Inside the belly of a 12 kg drone, this piece takes the load of the front landing leg and spreads it into a plastic skin only 1 mm thick. From a datum on the skin's inside at the centre line, the equipment floor's underside is 24 mm above and the skin rises about 5 mm at 50 mm out; two M4 screws come up through the skin 24 mm either side, their tips 21.5 mm above the datum, and a seam strip 16 mm wide and 0.5 mm thick runs fore and aft along the middle. A battery covers the floor, so the screws' lock nuts (7 mm across flats, 5 mm high) can't be reached with a spanner; a landing brings up to 350 N, and 300 aircraft are built a year.

Landing load has to reach both the skin and the floor, and the nuts must hold themselves. One sintered PA12 piece does all three and can follow the curved belly without a mould.

A foot plate of 100 x 26 mm, nearly 2 mm thick, lies on the skin. It spreads 350 N to about 0.16 MPa on average. A groove 17 mm wide lets it pass over the seam strip.

From the plate a 2 mm web rises to the floor along the whole length and props it. Two 14 mm posts stand in line with the web at the screws, so tightening them doesn't crush the skin.

Each post has a 4.5 mm bore and, from the top, a hexagonal pocket 7.3 mm across flats and 8.5 mm deep. The nut can't turn, and once the floor is on it can't fall out. The screw's tip ends 2.5 mm below the floor.

The model, in build123d:

```python
"""Front leg hard point, drawn where it sits in the aircraft: x to the right, y forward, z up from the ground.

The datum on the skin's inside is at x = 0, y = 75, z = 133.
"""

import math
from bisect import bisect
from collections import namedtuple
from functools import cache
from build123d import *

AXIS_Z = 235  # height of the hull's widest line
SHELL = 1.0  # thickness of the skin
GLUE = 0.1  # bond line
DRAFT = 2  # toward the parting of the shells
CLEAR = {2: 2.4, 3: 3.4, 4: 4.5, 5: 5.5}  # clearance holes, ISO 273 medium
POD_ROWS = [(370, 7, 228, 242, 2, 2), (365, 17, 219, 249, 2, 2), (350, 33, 203, 260, 2.1, 2.1), (320, 51, 184, 272, 2.2, 2.3),
            (280, 65, 167, 283, 2.3, 2.6), (220, 79, 150, 293, 2.5, 3), (150, 88, 138, 301, 2.9, 3.4), (75, 92, 132, 306, 3.5, 3.6),
            (0, 93, 130, 308, 4.3, 3.6), (-100, 93, 130, 309, 5, 3.6), (-220, 91, 130, 307, 5, 3.6), (-300, 86, 132, 303, 4.6, 3.6),
            (-380, 75, 145, 297, 4.4, 3.2), (-450, 62, 165, 290, 3.8, 2.6), (-515, 47, 186, 280, 2.6, 2.2), (-560, 35, 200, 270, 2, 2)]
POD_STATIONS = [370, 367, 362, 355, 345, 332, 315, 295, 270, 240, 205, *range(165, -241, -45), -280, -320, -360, -400, -440, -475, -505, -535, -560]
RIM_WALL = 1.4
FLOOR_Z = 157
POD_STRIP = (16, 0.5)  # laps the seam from inside
LEG_Y = (75, -298)
LEG_Z = 128.5
LEG_WIDTH = 30
LEG_SCREW_X = 24
LEG_NUT_Z = 148.5
FLATS = {2: 4, 3: 5.5, 4: 7}  # nuts and standoffs
POCKET_PLAY = 0.15  # round a hexagon in a printed pocket
ON = (Align.CENTER, Align.CENTER, Align.MIN)


def tan(degrees):
    return math.tan(math.radians(degrees))


def between(rows, at):
    """The row at a station, on curves that pass through the given rows and never overshoot them."""
    rows = sorted(rows)
    k = min(max(bisect([r[0] for r in rows], at) - 1, 0), len(rows) - 2)

    def rate(i):
        return [(v - u) / (rows[i + 1][0] - rows[i][0]) for u, v in zip(rows[i], rows[i + 1])]

    def slope(i):
        if i in (0, len(rows) - 1):
            return rate(min(i, len(rows) - 2))
        g, h = rows[i][0] - rows[i - 1][0], rows[i + 1][0] - rows[i][0]
        return [3 * (g + h) / ((2 * h + g) / p + (h + 2 * g) / q) if p * q > 0 else 0 for p, q in zip(rate(i - 1), rate(i))]

    step = rows[k + 1][0] - rows[k][0]
    t = (at - rows[k][0]) / step
    return [(1 + 2 * t) * (1 - t) ** 2 * a + t * (1 - t) ** 2 * step * p + t * t * (3 - 2 * t) * b + t * t * (t - 1) * step * q
            for a, b, p, q in zip(rows[k], rows[k + 1], slope(k), slope(k + 1))]


Hull = namedtuple("Hull", "rows mid side_draft top_draft start")
POD_HULL = Hull(POD_ROWS, AXIS_Z, 0, DRAFT, 0)


def hull_point(hull, y, turn):
    _, wide, belly, back, above, below = between(hull.rows, y)
    c, s = math.cos(turn), math.sin(turn)
    high, n = (back - hull.mid, above) if s > 0 else (hull.mid - belly, below)
    reach = (abs(c) ** n + abs(s) ** n) ** (-1 / n)
    u, v = reach * c, reach * s
    return Vector(u * (wide - tan(hull.side_draft) * high * abs(v)), y, hull.mid + v * (high - tan(hull.top_draft) * wide * abs(u)))


def hull_points(hull, y, inset=0, count=32):
    """Round the hull at y, inset square to its surface."""
    points = []
    for k in range(count):
        turn = math.pi * (1 + (2 * k + hull.start) / count)
        along = hull_point(hull, y + 0.2, turn) - hull_point(hull, y - 0.2, turn)
        normal = along.cross(hull_point(hull, y, turn + 0.01) - hull_point(hull, y, turn - 0.01)).normalized()
        points.append(hull_point(hull, y, turn) - Vector(normal.X, 0, normal.Z) * (inset / (1 - normal.Y ** 2)))
    return points


def hull_ring(hull, y, inset=0):
    points = hull_points(hull, y, inset)
    return Wire(Edge.make_spline(points, periodic=True, parameters=list(range(len(points) + 1))))


@cache
def pod_body(inset=0):
    return Solid.make_loft([hull_ring(POD_HULL, y, inset) for y in POD_STATIONS])


y = LEG_Y[0]

with BuildPart() as groove:
    with Locations((0, y, LEG_Z)):
        Box(POD_STRIP[0] + 1, LEG_WIDTH, FLOOR_Z - LEG_Z, align=ON)
    add(pod_body(SHELL + POD_STRIP[1] + 2 * GLUE), mode=Mode.SUBTRACT)
with BuildPart() as point:
    with Locations((0, y, LEG_Z)):
        Box(100, LEG_WIDTH - 4, FLOOR_Z - LEG_Z, align=ON)
    add(pod_body(SHELL + POD_STRIP[1] + RIM_WALL), mode=Mode.SUBTRACT)
    with Locations((0, y, LEG_Z)):
        Box(100, 2, FLOOR_Z - LEG_Z, align=ON)
        with GridLocations(2 * LEG_SCREW_X, 0, 2, 1):
            Cylinder(7, FLOOR_Z - LEG_Z, align=ON)
            Cylinder(CLEAR[4] / 2, FLOOR_Z - LEG_Z, align=ON, mode=Mode.SUBTRACT)
    with BuildSketch(Plane.XY.offset(LEG_NUT_Z)):
        with Locations((LEG_SCREW_X, y), (-LEG_SCREW_X, y)):
            RegularPolygon(FLATS[4] / 2 + POCKET_PLAY, 6, major_radius=False)  # the floor shuts the nuts in
    extrude(amount=FLOOR_Z - LEG_NUT_Z, mode=Mode.SUBTRACT)
    add(pod_body(SHELL + GLUE / 2), mode=Mode.INTERSECT)
    add(groove.part, mode=Mode.SUBTRACT)

result = point.part
```
